- Stationary case of a robot's waist or shoulder drive. It joins casting, gear ring and output bearing.
- Datum: casting face z = 0, output toward +z.
- Casting: 110 bore, eight M6 on 127 (first at 22.5°), 4 mm dowel at (-63.5, 0). Space round the flange: 148 across at the shoulder; at the waist, a stop boss stands 73 from the axis, at 90°.
- Gear ring: 110 across, front face at z = 3, twelve M5 on 100 from below (first at 15°). Its grease hole is at radius 48, 120°.
- Flexible cup: 82 across, turns up to z = 31.
- Crossed roller bearing 60 x 90 x 13 at z = 35 to 48; above it a retainer with a 90 spigot, 2 long, and six M4 on 101.
- Driven link: 113.4 bore turns round it from z = 21.
- Guard screws M3 at z = 22 and 42, at 5° and 185°.
- Grease enters at 120° and leaves at 240°, z = 28. An M5 x 4 set screw shuts each port.
- Peak torque 340 N m, tilting about 380 N m. Number: 3,000 a year.

Gear ring and bearing must share one axis, so one turned piece holds both: a 110 recess, 3 deep, below and the 90 seat above. I use C45, which expands like the steel bearing and takes the M5 threads at 10 mm engagement.

The body is 112 across, which leaves 0.7 mm all round inside the link's bore. The room for the cup is 85, 1.5 mm clear all round. The flange is 142 x 13. Its eight M6, at about 13 kN each, hold 8 × 13 × 0.15 = 15.6 kN by friction, against 340 / 0.0635 = 5.4 kN.

The top face stops at 49.85. The retainer's spigot therefore lands on the bearing first, and the screws squeeze its outer ring. Corner grooves at both ends take O-rings. A drilling in the 13.5 mm wall leads grease from the side port down to the ring's hole; the outlet opens straight into the cup's room.

CAD program (build123d, mm):

```python
"""Reducer case 32."""

import math
from collections import namedtuple
from dataclasses import dataclass
from build123d import *

LEAD_IN = 0.5
TIGHT = 0.01  # on the diameter of a ball bearing's journal and seat
PRESS = 0.02  # off the reamed hole of a pressed pin
NIP = 0.15  # left open beside a clamped bearing ring, so that the screws squeeze the ring
Thread = namedtuple("Thread", "pitch clear head sink key")
METRIC = {3: Thread(0.5, 3.4, 5.5, 6, 2.5), 4: Thread(0.7, 4.5, 7, 7.5, 3), 5: Thread(0.8, 5.5, 8.5, 9, 4), 6: Thread(1, 6.6, 10, 11, 5),
          8: Thread(1.25, 9, 13, 14, 6), 10: Thread(1.5, 11, 16, 18, 8), 12: Thread(1.75, 13.5, 18, 20, 10)}
DOWEL = 4
CASE_DOWEL_IN = 5
HUB_PILOT = 3  # depth of a link's seat for its output hub
WASHER_PLATE = 3
Plug = namedtuple("Plug", "name thick wide long rows ways pitch")
BIG_PLUG = Plug("Motor plug 9 A", 9.6, 18, 12, 2, 4, 4.2)
SOCKET_WALL = 1.5


class Bolts(namedtuple("Bolts", "thread circle count long start", defaults=[None])):
    """A circle of socket screws."""
    spots = property(lambda b: ring_of(b.circle, b.count, b.start))


@dataclass(frozen=True)
class Cartridge:
    """One size of joint drive. z runs from the mounting face toward the output; the motor lies below it."""
    size: int
    ratio: int
    watts: int
    ring: tuple  # rigid ring: diameter, width, pilot
    cup: tuple  # flexspline: diameter, length beyond the ring, boss, bore
    roller: tuple  # crossed roller bearing: bore, diameter, width
    oil_seal: tuple
    ball: tuple
    shaft_seal: tuple
    tube_seal: tuple  # keeps the grease out of the hollow motor shaft
    flange: tuple  # of the case: diameter, thickness
    body: float
    stator: tuple  # bore, diameter, length
    housing: float
    brake_long: float
    encoder: float
    case_bolts: Bolts
    ring_bolts: Bolts
    cup_bolts: Bolts
    cup_dowel: tuple  # diameter, length
    retainer_bolts: Bolts
    hub_bolts: Bolts
    brake_bolts: Bolts
    web: float  # of the driven link, under the hub's screws
    sunk: bool  # the case's screws lie in counterbores
    washer: float  # thickness of the plate under the hub's screws
    wave: tuple  # of the preload washer: thickness of its strip, nested turns
    grease_angles: tuple  # of inlet and outlet; the inlet lies midway between two of the ring's screws
    plug: Plug

    ring_back = property(lambda s: RING_SEAT - s.ring[1])
    cup_end = property(lambda s: RING_SEAT + s.cup[1])
    roller_at = property(lambda s: s.cup_end + CLAMP_DISC)
    case_top = property(lambda s: s.roller_at + s.roller[2] + SPIGOT)
    retainer_top = property(lambda s: s.case_top + s.oil_seal[2] + LIP)
    link_face = property(lambda s: s.retainer_top + RUNNING_GAP)
    hub_face = property(lambda s: s.link_face + HUB_PILOT)
    adapter_back = property(lambda s: s.ring_back - ADAPTER)
    front_ball = property(lambda s: s.ring_back - RING_SEAT - s.shaft_seal[2] - LIP - s.ball[2])
    adapter_nose = property(lambda s: s.front_ball - LIP)
    stator_at = property(lambda s: s.adapter_nose - RUNNING_GAP - s.stator[2])
    rear_ball = property(lambda s: s.stator_at - RUNNING_GAP - s.ball[2])
    housing_back = property(lambda s: s.rear_ball - WAVE_ROOM - 1)
    brake_disc = property(lambda s: s.housing_back - 6)
    brake_hub_end = property(lambda s: s.brake_disc - SPLINE_LONG / 2)
    brake_pilot = property(lambda s: s.ball[1] + 2)
    brake_back = property(lambda s: s.housing_back - s.brake_long)
    encoder_back = property(lambda s: s.brake_back - ENCODER_LONG)
    tube_end = property(lambda s: s.encoder_back - 1)
    shaft_end = property(lambda s: s.brake_back - 8.5)
    ball_seat = property(lambda s: s.ball[1] - TIGHT)
    tube = property(lambda s: s.tube_seal[0])
    shaft_tail = property(lambda s: s.tube_seal[1])
    grease_at = property(lambda s: (s.flange[1] + s.case_top) // 2 - 3)
    grease_way = property(lambda s: polar(s.ring[2] / 2 + 3, s.grease_angles[0]))
    grease_mouth = property(lambda s: polar(round(0.42 * s.cup[0]), s.grease_angles[0]))
    clamp = property(lambda s: sum(s.roller[:2]) // 2 - 1)
    cup_dowel_spots = property(lambda s: ring_of(s.cup[2] - s.cup_dowel[0] - 3, 2, 180 / s.cup_bolts.count))
    lead_at = property(lambda s: (4 - s.stator[1] / 2, 0))
    power_at = property(lambda s: (-(s.encoder + s.plug.thick) / 2 - SOCKET_WALL, 0))
    signal_at = property(lambda s: (6 - s.encoder / 2, 0))
    encoder_bolts = property(lambda s: Bolts(3, s.encoder + 8, 2, 8))
    dowel_at = property(lambda s: (0, -s.hub_bolts.circle / 2))
    case_dowel_at = property(lambda s: (-s.case_bolts.circle / 2, 0))


RING_SEAT = 3
CLAMP_DISC = 4
SPIGOT = 2
LIP = 2
RUNNING_GAP = 2
ADAPTER = 11
HOUSING_FLANGE = 5
ENCODER_LONG = 17
GREASE_PLUG = 5
SPLINE_LONG = 6
GROOVE_DEEP = 1.2
GROOVE_WIDE = 1.9
WAVE_ROOM = 2
GREASE_PLUG_LONG = 4
GREASE_PLUG_SUNK = 0.5
GREASE_DRILLING = 2.5
S32 = Cartridge(32, 120, 400, ring=(110, 14, 90), cup=(82, 28, 52, 28), roller=(60, 90, 13), oil_seal=(70, 85, 8), ball=(30, 42, 7),
                shaft_seal=(30, 40, 4), tube_seal=(22, 28, 4), flange=(142, 13), body=112, stator=(49, 76, 38), housing=84, brake_long=22, encoder=56,
                case_bolts=Bolts(6, 127, 8, 25), ring_bolts=Bolts(5, 100, 12, 40), cup_bolts=Bolts(8, 40, 8, 16, 0), cup_dowel=(5, 10),
                retainer_bolts=Bolts(4, 101, 6, 12), hub_bolts=Bolts(6, 55, 8, 20), brake_bolts=Bolts(4, 64, 3, 25, 0), web=8, sunk=False,
                washer=WASHER_PLATE, wave=(0.5, 1), grease_angles=(120, 240), plug=BIG_PLUG)
GUARD_SCREWS = (22, 42)
GUARD_TURNS = (5, 185)


def ring_of(circle, count, start=None):
    """Points spaced evenly on a circle; the first lies half a step from x, unless its angle is given."""
    start = 180 / count if start is None else start
    return [polar(circle / 2, start + 360 * k / count) for k in range(count)]


def polar(radius, angle):
    return radius * math.cos(math.radians(angle)), radius * math.sin(math.radians(angle))


def facing(way, x=0, y=0, z=0):
    """A plane through a point that looks along an axis; on upright planes, the plane's y is up."""
    normal, across = {"+x": ((1, 0, 0), (0, 1, 0)), "-x": ((-1, 0, 0), (0, -1, 0)), "+y": ((0, 1, 0), (-1, 0, 0)),
                      "-y": ((0, -1, 0), (1, 0, 0)), "+z": ((0, 0, 1), (1, 0, 0)), "-z": ((0, 0, -1), (-1, 0, 0))}[way]
    return Plane((x, y, z), across, normal)


def boss(plane, radius, high, taper=0, spots=((0, 0),), mode=Mode.ADD):
    """Round bosses, or with Mode.SUBTRACT round pockets, from a plane."""
    tip = radius - abs(high) * math.tan(math.radians(taper))
    turned([(0, 0), (2 * radius, 0), (2 * tip, high), (0, high)], plane, spots, mode)


def turned(profile, plane=Plane.XY, spots=((0, 0),), mode=Mode.ADD):
    """Revolves a profile of (diameter, z) or (diameter, z, chamfer) about the plane's normal, at each spot."""
    points, path = [Vector(p[0] / 2, 0, p[1]) for p in profile], []
    for k, (point, given) in enumerate(zip(points, profile)):
        beside = points[k - 1], points[(k + 1) % len(points)]
        path += [point + (other - point).normalized() * given[2] for other in beside] if len(given) > 2 else [point]
    with BuildPart(mode=Mode.PRIVATE) as body:
        revolve(Face(Wire.make_polygon(path)), Axis.Z)
    add([plane.location * Pos(x, y) * body.part.solid() for x, y in spots], mode=mode)


def drilled(plane, d, deep, spots=((0, 0),)):
    """Plain holes into the face that the plane looks out of."""
    boss(plane, d / 2, -deep, spots=spots, mode=Mode.SUBTRACT)


def cleared(plane, d, high, spots=((0, 0),)):
    """Spot faces: all that stands over the plane is cut away."""
    boss(plane, d / 2, high, spots=spots, mode=Mode.SUBTRACT)


def tapped(plane, thread, engaged, spots=((0, 0),)):
    """Blind threads for screws that go in so far; the drill goes three pitches further."""
    pitch = METRIC[thread].pitch
    core, deep = thread - pitch, math.ceil(engaged + 1.5 * pitch)
    end = deep + 3 * pitch
    turned([(0, 0), (thread, 0), (thread, -deep), (core, -deep), (core, -end), (0, -end - 0.18 * core)], plane, spots, Mode.SUBTRACT)


def dowel_hole(plane, d, deep, spots=((0, 0),)):
    """Blind reamed holes, with the drill's run-out under them."""
    pilot = round(d - 0.2, 1)
    turned([(0, 0), (d, 0), (d, -deep - 0.5), (pilot, -deep - 0.5), (pilot, -deep - 1.5), (0, -deep - 1.5 - 0.18 * pilot)], plane, spots, Mode.SUBTRACT)


def screw_holes(plane, bolts, deep, sunk=0):
    """Clearance holes for a circle of screws, counterbored if their heads are sunk."""
    drilled(plane, METRIC[bolts.thread].clear, deep, bolts.spots)
    if sunk:
        drilled(plane, METRIC[bolts.thread].sink, sunk, bolts.spots)


def radial(plane, radius, angle, z):
    """A plane that looks outward from a cylinder about another plane's normal."""
    return Plane(plane.location * Rot(0, 0, angle) * facing("+x", radius, z=z).location)


def sink_for(bolts):
    return bolts.thread + 0.5


C = LEAD_IN


def down(z):
    """A plane that looks along -z and keeps x."""
    return Plane((0, 0, z), (1, 0, 0), (0, 0, -1))


def grease_ports(s):
    """Inlet and outlet; on the waist drive, both lie under one half of the guard. Drillings lead from the inlet through case, rigid ring and adapter
    to the motor's side of the cam, so that new grease fills the cam's bearing and must pass the teeth on its way to the outlet."""
    return [radial(Plane.XY, s.body / 2, angle, s.grease_at) for angle in s.grease_angles]


def guard_threads(s):
    return [radial(Plane.XY, s.body / 2, turn, z) for turn in GUARD_TURNS for z in GUARD_SCREWS if s is S32]


s = S32

ring, seat, room, (flange, thick), top = s.ring[0], s.roller[1], s.cup[0] + 3, s.flange, s.case_top - NIP
inlet, outlet = grease_ports(s)
with BuildPart() as case:
    turned([(ring + 2 * GROOVE_WIDE, 0), (flange, 0, C), (flange, thick, 1), (s.body, thick), (s.body, top, C), (seat + 2 * GROOVE_WIDE, top),
            (seat + 2 * GROOVE_WIDE, s.case_top - GROOVE_DEEP), (seat, s.case_top - GROOVE_DEEP, 0.3), (seat, s.roller_at), (room, s.roller_at), (room, RING_SEAT),
            (ring, RING_SEAT), (ring, GROOVE_DEEP, 0.3), (ring + 2 * GROOVE_WIDE, GROOVE_DEEP)])
    screw_holes(Plane.XY.offset(thick), s.case_bolts, thick, s.sunk * sink_for(s.case_bolts))
    tapped(down(RING_SEAT), s.ring_bolts.thread, s.ring_bolts.long - HOUSING_FLANGE - ADAPTER - s.ring[1], s.ring_bolts.spots)
    lid = s.retainer_bolts
    tapped(Plane.XY.offset(top), lid.thread, lid.long + sink_for(lid) - (s.retainer_top - top), lid.spots)
    dowel_hole(down(0), DOWEL - PRESS, CASE_DOWEL_IN, [s.case_dowel_at])
    cleared(Plane.XY, GREASE_DRILLING, s.grease_at + 1, [s.grease_way])
    tapped(inlet, GREASE_PLUG, GREASE_PLUG_LONG + GREASE_PLUG_SUNK)
    drilled(outlet, GREASE_PLUG, s.body / 4)
    for spot in guard_threads(s):
        tapped(spot, 3, 5)

result = case.part
```
